A reduction gearbox is screwed to the right upright of a small rolling mill, and this part closes its inner side. The upright's face and the lower roll's axis are the datums.

Two bearing blocks, 61.9 mm wide, rest their ends against this part at the upright's face; the upper one slides up and down on it. A 44 mm gear hub turns on the roll axis and passes through; its gear's teeth begin 13 mm out.

Fifty millimetres above the axis, a layshaft runs in a flanged bush with a 23 mm body 10 mm long, flange toward the gears. It loads the bush with 6 kN in a jam.

The housing outside is a 136 mm circle centred 25 above the axis, cut to 96 mm wide. Its M6 screws pass at heights −15 and 65, 41.5 each side. Two 6 mm dowels pass at height 35, 43 each side. Grease inside; 1,500 a year.

Two faces matter here: the blocks slide on one, and the housing and the bush's flange seat on the other. The part is therefore S235 plate, laser-cut to the housing's outline, faced on both sides and then bored. The blocks' side is left unpainted.

Thickness comes from the bush. Its body is 10 mm long, so 10.5 mm of plate keeps its end 0.5 mm below the sliding face. A lead-in on the gear side starts the bush straight and leaves 8.3 mm of its body in the seat. At 6 kN the seat sees about 32 MPa, which mild steel carries easily.

A 48 mm hole gives the hub 2 mm all round and leaves a 14.5 mm web to the bush seat. The screw holes are 6.6 mm, with clearance, because the two 6 mm dowel holes do the locating. Those are only 2 mm from the plate's edge.

The part in OpenSCAD (millimetres):

```openscad
/*
Back plate. Closes the gearbox; the right blocks bear on its machined inner face, which is left unpainted.

The origin is the gearbox's centre, 25 above the lower roll's axis; X points up, and the blocks' face is z = 0.
*/

$fn = 96;
eps = 0.01;

LEAD_IN = 1;
LEAD_IN_ANGLE = 60;
LEAD_IN_L = LEAD_IN / tan(LEAD_IN_ANGLE / 2);
BLEND = 3;
BACKLASH = 0.05;
DRIVE_PINION = [2.5, 13, 0.5, BACKLASH];  // case-hardened
DRIVE_WHEEL = [2.5, 27, -0.5, BACKLASH];  // case-hardened
LAY_CENTRES = DRIVE_PINION[0] * (DRIVE_PINION[1] + DRIVE_WHEEL[1]) / 2;
INPUT_AT = [-LAY_CENTRES / 2, 0];
LAY_AT = [LAY_CENTRES / 2, 0];
BOX_R = 68;
BOX_W = 96;
BACK_T = 10.5;
LAY_BUSH = [20, 23, 30, 10];
HUB_CLEAR = 48;
HOUSING_HOLE = 6.6;
COVER_SCREWS = [for (up = [-40, 40], across = [-41.5, 41.5]) [up, across]];  // from the gearbox's centre, on both sides
DOWEL_D = 6;
DOWELS = [[10, -43], [10, 43]];

// A bore up from z = 0, with its lead-in.
module bush_seat(d, length) {
    rotate_extrude()
        polygon([
            [0, -eps],
            [d / 2 + LEAD_IN, -eps],
            [d / 2 + LEAD_IN, 0],
            [d / 2, LEAD_IN_L],
            [d / 2, length + eps],
            [0, length + eps]
        ]);
}

module gearbox_outline() {
    intersection() {
        circle(r = BOX_R, $fn = 360);
        square([2 * BOX_R + 2, BOX_W], center = true);
    }
}

module holes(places, d) {
    for (p = places)
        translate([p[0], p[1], -eps])
            cylinder(d = d, h = BACK_T + 2 * eps);
}

difference() {
    linear_extrude(BACK_T)
        offset(r = BLEND) offset(delta = -BLEND)
            gearbox_outline();

    holes(COVER_SCREWS, HOUSING_HOLE);
    holes(DOWELS, DOWEL_D);
    holes([INPUT_AT], HUB_CLEAR, $fn = 180);

    translate([LAY_AT[0], LAY_AT[1], BACK_T])
        rotate([180, 0, 0])
            bush_seat(LAY_BUSH[1], BACK_T);
}
```
